One of these stands on each side of a sludge nozzle and gathers the sludge toward the mouth as the robot drives forward or swings its head. It is welded to the outer edge of a steel frame 247 mm high, points forward and 6° outward, and the first 100 mm of its lower edge are tied to its opposite by a plate along the floor; at work the nozzle's axis points 13° down, and the lower edge should then lie along the floor. Swung against a wall, its tip takes up to 2 kN sideways, it scrapes on concrete, and 20 are needed a year.

A flat plate is enough, since the 6° comes from how it is welded on. It reaches 250 mm forward. Its lower edge rises at 13° to the nozzle's axis, so it lies level when the nozzle points down.

The sideways push sets thickness and steel. The tie plate holds only the lower edge, so I check the root without its help: 2 kN × 250 mm = 500 N m. On 247 mm of height, 6 mm of thickness gives 1,480 mm³ and 337 MPa. S235 would yield; S355 just holds.

The upper edge runs level for about a quarter of the length and then falls in large curves to the tip, where the moment is small. The tip's lower corner is rounded to 18 mm, so it slides along a wall or over a joint instead of catching. The outline is laser-cut in one pass.

The model, in CadQuery:

```python
"""Wing, drawn flat: x runs forward from the frame, y up, z through the thickness. The frame's top edge is at y = -70, its bottom edge at y = -317."""

from math import radians, tan
import cadquery as cq

TILT_ANGLE = 13
MOUTH_Z = (-317, -70)
WING_L = 250
WING_T = 6


def plate(points, thickness):
    """A polygon; a third number rounds that corner."""
    body = cq.Workplane("XY").polyline([p[:2] for p in points]).close().extrude(thickness)
    for x, y, r in (p for p in points if len(p) > 2):
        body = body.edges(cq.selectors.NearestToPointSelector((x, y, thickness / 2))).fillet(r)
    return body


low, high = MOUTH_Z
result = plate([(0, low), (WING_L, low + WING_L * tan(radians(TILT_ANGLE)), 18), (WING_L - 8, low + 135, 110), (125, high, 150), (0, high)], WING_T)
```
